Our walking robot needs a front shell that carries its sensors, 20 a year, in white. Datum: trunk centre at roll-axis height; x forward, y left, z up.

It rests at z = 60 on the deck (up to x = 277) and on a beam 22 wide and 16 high (to x = 400). M4 × 30 screws from under the beam, at x = 336 and 380, reach the scanner on top; its threads are 10 deep, with a 12 mm lead hole at x = 358. Guard: 2.9 mm screws at (310, ±27). Aerial: 6 mm thread at (294, −18).

A camera 72 × 20 looks forward at z = 20: 12 mm eyes at y = ±20, 2.9 mm tapping screws at ±31. Lamp lenses, 54 × 11 × 3 with 40 × 5 light strips behind, sit in both flanks at x = 456, z = −21, 70.5° from level.

A plate 92 × 118 closes the back at x = 400 to 402. The legs' hips reach x = 383. Expect knocks.

A shell with seats facing five ways would need a costly mould, so at 20 a year I have it sintered in PA12 and painted. PA12 also takes knocks without cracking.

The hood is a solid slab, 7 mm thick. That leaves 30 − 16 − 7 = 7 mm of each M4 screw in the scanner, and makes a firm base for guard and aerial. In front it turns down into a face with 3 mm walls, 100 mm wide outside, which leaves 94 mm between them for the closing plate.

The flanks have a straight rear edge at x = 398, round the closing plate and still 15 mm clear of the hips. An arched edge would give the hips more room, but cut back to x = 414 at mid-height, 12 mm ahead of the plate, it would leave the nose open on both sides from about z = 42 down to −54. A 6 mm round eases the corner between rear edge and hood against knocks; it starts at x = 392, still 9 mm ahead of the hips' foremost point and well above it. The flanks taper by 7° toward the tip at x = 474, and the outer edges are rounded at 4 mm.

Two bosses 8 mm long hold the camera off the front wall, with 12.6 mm holes for its eyes. Each lens sits 2 mm deep on a ledge, with a slot for its light strip behind. A small tooth hangs from each side of the hood near the trunk.

CAD program (FreeCAD, mm):

```python
"""Nose."""

import FreeCAD as App
import Part
from FreeCAD import Vector
import math

CLEAR = {3: 3.4, 4: 4.5}
FRAME_Z = 57
DECK_T = 3
LENS_T, LENS_SINK, LED_STRIP = 3, 2, (40, 5, 2)
LAMP_LENS, LAMP_AT, LAMP_ANGLE = (54, 11), (456, -21), 70.5
DECK_Z, HOOD_Z, HOOD_X, NOSE_X, NOSE_Y, NOSE_TAPER, TAPER_X, NOSE_WALL = FRAME_Z + DECK_T, 67, 240, 474, 50, 7, 415, 3
REAR_X = 398  # the flanks reach round the closing plate, clear of the hips
NOSE_PROFILE = [(HOOD_X - 1, DECK_Z), (REAR_X, DECK_Z), (REAR_X, -64), (428, -64), (455, -50), (NOSE_X, 4), (NOSE_X, 38), (390, HOOD_Z), (HOOD_X - 1, HOOD_Z)]
NOSE_ROOM = [(360, -61), (427, -61), (452.5, -48), (NOSE_X - NOSE_WALL, 4.5), (NOSE_X - NOSE_WALL, 36), (401, DECK_Z), (360, DECK_Z)]
FANG = [(278, DECK_Z + 1), (284, 51), (302, DECK_Z + 1)]
SCANNER_X = 358
SCANNER_HOLES = 44
GUARD_SCREW = (310, 27)
NOSE_EDGE = 4
LEAD_HOLE = 12
TAPPING_PILOT = 2.3
CAMERA_EYE_D = 12
AERIAL_AT = (294, -18)
CAMERA_Z = 20
CAMERA_EYES = 40
CAMERA_SCREWS = 62
CAMERA_STAND = 8


def prism(points, way):
    return Part.Face(Part.makePolygon(points + points[:1])).extrude(way)


def side_prism(points, low, high):
    """A side view (x, z), solid from y = low to y = high."""
    return prism([Vector(x, low, z) for x, z in points], Vector(0, high - low, 0))


def top_prism(points, low, high):
    """A top view (x, y), solid from z = low to z = high."""
    return prism([Vector(x, y, low) for x, y in points], Vector(0, 0, high - low))


def rounded_box(length, width, radius, low, high):
    """A box centred on the z axis, with its upright edges rounded."""
    box = Part.makeBox(length, width, high - low, Vector(-length / 2, -width / 2, low))
    upright = [e for e in box.Edges if abs(e.Vertexes[0].Z - e.Vertexes[1].Z) > 0.1]
    return box.makeFillet(radius, upright)


def both_sides(y, z):
    return [(y, z), (-y, z)]


def light_place(x, y, z, slope, toe_in, side):
    """On a flank: x along the light, z out of the wall."""
    wall = App.Rotation(Vector(0, 0, 1), -side * toe_in) * App.Rotation(Vector(0, 1, 0), -slope) * App.Rotation(Vector(1, 0, 0), -side * 90)
    return App.Placement(Vector(x, side * y, z), wall)


def lamp_place(side):
    y = NOSE_Y - (LAMP_AT[0] - TAPER_X) * math.tan(math.radians(NOSE_TAPER))
    return light_place(LAMP_AT[0], y, LAMP_AT[1], LAMP_ANGLE, NOSE_TAPER, side)


def with_light_seat(shell, place, lens):
    """A rebate for a lens, on a ledge with a slot for its LED strip."""
    ledge = rounded_box(lens[0] + 4, lens[1] + 4, 3, -1 - LENS_T, -1)
    rebate = rounded_box(lens[0] + 0.5, lens[1] + 0.5, 2, -LENS_SINK, LENS_SINK)
    length, width, depth = LED_STRIP[0] + 2, LED_STRIP[1] + 1, LENS_T + 2
    slot = Part.makeBox(length, width, depth, Vector(-length / 2, -width / 2, -depth))
    ledge, rebate, slot = [s.transformed(place.toMatrix()) for s in (ledge, rebate, slot)]
    return shell.fuse(ledge).removeSplitter().cut(rebate).cut(slot).removeSplitter()


SCANNER_SCREWS = [(SCANNER_X + end * SCANNER_HOLES / 2, 0) for end in (-1, 1)]
GUARD_SCREWS = [(GUARD_SCREW[0], side * GUARD_SCREW[1]) for side in (1, -1)]
CAMERA_X = NOSE_X - NOSE_WALL - CAMERA_STAND

tip_y = NOSE_Y - (NOSE_X + 1 - TAPER_X) * math.tan(math.radians(NOSE_TAPER))
plan = [(HOOD_X, 20), (HOOD_X + 12, NOSE_Y), (TAPER_X, NOSE_Y), (NOSE_X + 1, tip_y)]

profile = side_prism(NOSE_PROFILE, -NOSE_Y - 1, NOSE_Y + 1)
corners = NOSE_PROFILE[1:2] + NOSE_PROFILE[3:8]
profile = profile.makeFillet(6, [e for e in profile.Edges if abs(e.CenterOfMass.y) < 1 and (round(e.CenterOfMass.x), round(e.CenterOfMass.z)) in corners])

top_view = top_prism(plan + [(x, -y) for x, y in plan[::-1]], -2 * HOOD_Z, 2 * HOOD_Z)
top_view = top_view.makeFillet(12, [e for e in top_view.Edges if abs(e.CenterOfMass.z) < 1 and e.CenterOfMass.x < TAPER_X + 1])

nose = profile.common(top_view)
crown = []
for f in nose.Faces:
    u0, u1, v0, v1 = f.ParameterRange
    normal = f.normalAt((u0 + u1) / 2, (v0 + v1) / 2)
    z = f.CenterOfMass.z
    if abs(normal.y) < 0.01 and (normal.x > 0.05 or z > HOOD_Z - 0.1 or z < NOSE_PROFILE[2][1] + 0.1):
        crown.append(f)
nose = nose.makeFillet(NOSE_EDGE, [e for f in crown for e in f.Edges if abs(e.CenterOfMass.y) > 1 or e.CenterOfMass.x < HOOD_X + 1])

room = side_prism(NOSE_ROOM, -NOSE_Y, NOSE_Y)
room_plan = [(x, y - NOSE_WALL) for x, y in plan] + [(x, NOSE_WALL - y) for x, y in plan[::-1]]
nose = nose.cut(room.common(top_prism(room_plan, -2 * HOOD_Z, 2 * HOOD_Z)))

fangs = [side_prism(FANG, low, low + NOSE_WALL) for low in (-NOSE_Y, NOSE_Y - NOSE_WALL)]
bosses = []  # bosses for the camera
for y, z in both_sides(CAMERA_SCREWS / 2, CAMERA_Z):
    base = Vector(CAMERA_X, y, z)
    boss = Part.makeCylinder(3.5, CAMERA_STAND, base, Vector(1, 0, 0))
    bosses.append(boss.cut(Part.makeCylinder(TAPPING_PILOT / 2, CAMERA_STAND, base, Vector(1, 0, 0))))
nose = nose.multiFuse(fangs + bosses).removeSplitter()

holes = [Part.makeCylinder(CAMERA_EYE_D / 2 + 0.3, NOSE_WALL + 1, Vector(NOSE_X, y, z), Vector(-1, 0, 0)) for y, z in both_sides(CAMERA_EYES / 2, CAMERA_Z)]
for spots, d in ((SCANNER_SCREWS, CLEAR[4]), ([(SCANNER_X, 0)], LEAD_HOLE), (GUARD_SCREWS, CLEAR[3]), ([AERIAL_AT], 6.4)):
    for x, y in spots:
        holes.append(Part.makeCylinder(d / 2, HOOD_Z - DECK_Z + 1, Vector(x, y, HOOD_Z), Vector(0, 0, -1)))
nose = nose.cut(holes)

result = with_light_seat(with_light_seat(nose, lamp_place(1), LAMP_LENS), lamp_place(-1), LAMP_LENS)
Part.show(result)
```
